A two-spindle drilling head hangs on the front of an electric motor. This part joins the two and encloses the coupling between them.

Distances are from the motor's face.

- Motor: face 140 mm across, with a centring spigot 95 mm wide and 3 mm high. Four M8 threads, 14 mm deep, lie on a 115 mm circle.
- Head: a slit clamp with a 47 mm bore, 30 mm deep. The bore's floor must rest at 76 mm, and a 42 mm hole continues beyond it. With the clamp slack, the head must turn to level and slide off forward.
- Coupling: 36 mm thick, turning at 3,450 rpm inside the part.
- Load: up to 779 N of drilling thrust toward the motor, at worst on one drill 45 mm off the axis.
- Dusty workshop air.
- 300 a year.

A wide flange and a narrow tube in one piece would waste most of a solid bar, so the nose is sand cast in grey iron round a core. Its seats, bore and rim are turned; the neck behind the head's seat stays as cast.

The flange is 10 mm thick and takes four countersunk M8 screws. Its recess is 3.5 mm deep for the 3 mm spigot, so the flange seats on the motor's face while the spigot centres it.

The head's seat is turned to 46.97 mm, close enough to centre the head and loose enough to turn and slide it. The tube ends at 76 mm, against the floor of the head's bore. Thrust therefore goes into the end face, and the clamp's friction needn't hold it.

The 38 mm bore clears the coupling by 1 mm all round and leaves a 4.5 mm wall. With one drill loaded, 779 N × 45 mm is 35 N·m; on 5,800 mm³ that is 6 MPa. A 10 mm radius joins tube and flange.

The model, in build123d:

```python
"""Spindle nose."""

from math import cos, radians, sin
from build123d import *

REAR = (1, 0, 0)
UP = (0, 0, 1)
DOWN = (0, 0, -1)
CLEAR = {4: 4.5, 5: 5.5, 6: 6.6, 8: 9, 10: 11, 14: 14.5}
SUNK_HEAD = 2.24
PIN_PLAY = 0.03
EDGE_BREAK = 0.5
CHAMFER = 1
STOCK = 2.5
MOTOR_FACE_D = 140
MOTOR_CIRCLE = 115
MOTOR_SPIGOT_D = 95
MOTOR_SPIGOT_L = 3
NOSE_D, NOSE_L, NOSE_SEAT_L = 47, 76, 44
NOSE_BORE, NOSE_FLANGE_T, NOSE_ROOT_R, NOSE_ANGLES, NOSE_RECESS = 38, 10, 10, (45, 135, 225, 315), MOTOR_SPIGOT_L + 0.5


def seat(at, way=UP, spin=0):
    """The place of a piece whose own z points that way."""
    return Plane(at, x_dir=UP if way[0] else REAR, z_dir=way).location * Rot(0, 0, spin)


def polar(r, angle):
    return r * cos(radians(angle)), r * sin(radians(angle))


def outline(plane, points):
    """A sketch through corners (u, v) or (u, v, radius)."""
    with BuildSketch(plane) as sketch:
        with BuildLine():
            Polyline(*[p[:2] for p in points], close=True)
        make_face()
        for u, v, r in (p for p in points if len(p) > 2 and p[2]):
            fillet(sketch.vertices().sort_by_distance((u, v, 0))[0], r)
    return sketch.sketch


def boss(places, way, d, length, mode=Mode.ADD):
    with Locations(*[seat(at, way) for at in places]):
        Cylinder(d / 2, length, align=(Align.CENTER, Align.CENTER, Align.MIN), mode=mode)


def drill(places, way, d, depth):
    boss(places, way, d, depth, Mode.SUBTRACT)


def cone(places, way, d, length):
    with Locations(*[seat(at, way) for at in places]):
        Cone(d / 2, 0, length, align=(Align.CENTER, Align.CENTER, Align.MIN), mode=Mode.SUBTRACT)


def countersink(places, way, d, bevel=EDGE_BREAK):
    cone(places, way, d + 2 * bevel, d / 2 + bevel)


def bore(d, start, end, bevel=0):
    drill([(0, 0, start)], UP, d, end - start)
    if bevel:
        countersink([(0, 0, start)], UP, d, bevel)
        countersink([(0, 0, end)], DOWN, d, bevel)


def turn(profile, mode=Mode.ADD):
    """Revolves corners (radius, z) about z."""
    revolve(outline(Plane.XZ, profile), Axis.Z, mode=mode)


def shaft(start, *steps, bevel=EDGE_BREAK):
    """Steps (diameter, end) along z, with both ends chamfered."""
    starts = [start, *[end for _, end in steps]]
    profile = [(d / 2, z) for (d, end), begin in zip(steps, starts) for z in (begin, end)]
    (r0, z0), (r1, z1) = profile[0], profile[-1]
    turn([(0, z0), (r0 - bevel, z0), (r0, z0 + bevel), *profile[1:-1], (r1, z1 - bevel), (r1 - bevel, z1), (0, z1)])


nose_screws = [(*polar(MOTOR_CIRCLE / 2, a), NOSE_FLANGE_T) for a in NOSE_ANGLES]


def spindle_nose_casting():
    rim, tip = MOTOR_FACE_D / 2 + STOCK, NOSE_D / 2 + STOCK
    with BuildPart() as casting:
        turn([(0, -STOCK), (rim, -STOCK), (rim - 0.4, NOSE_FLANGE_T, 1.5), (tip + 1.5, NOSE_FLANGE_T, NOSE_ROOT_R), (tip, NOSE_L + STOCK), (0, NOSE_L + STOCK)])
        bore(NOSE_BORE - 2 * STOCK, -STOCK, NOSE_L + STOCK)
    return casting.part


with BuildPart() as nose:
    shaft(0, (MOTOR_FACE_D, NOSE_L - NOSE_SEAT_L), (NOSE_D - PIN_PLAY, NOSE_L), bevel=CHAMFER)
    add(spindle_nose_casting(), mode=Mode.INTERSECT)
    bore(NOSE_BORE, 0, NOSE_L)
    bore(MOTOR_SPIGOT_D, 0, NOSE_RECESS)  # IEC 90 B14 input
    drill(nose_screws, DOWN, CLEAR[8], NOSE_FLANGE_T)
    cone(nose_screws, DOWN, 8 * SUNK_HEAD, 4 * SUNK_HEAD)

result = nose.part
```
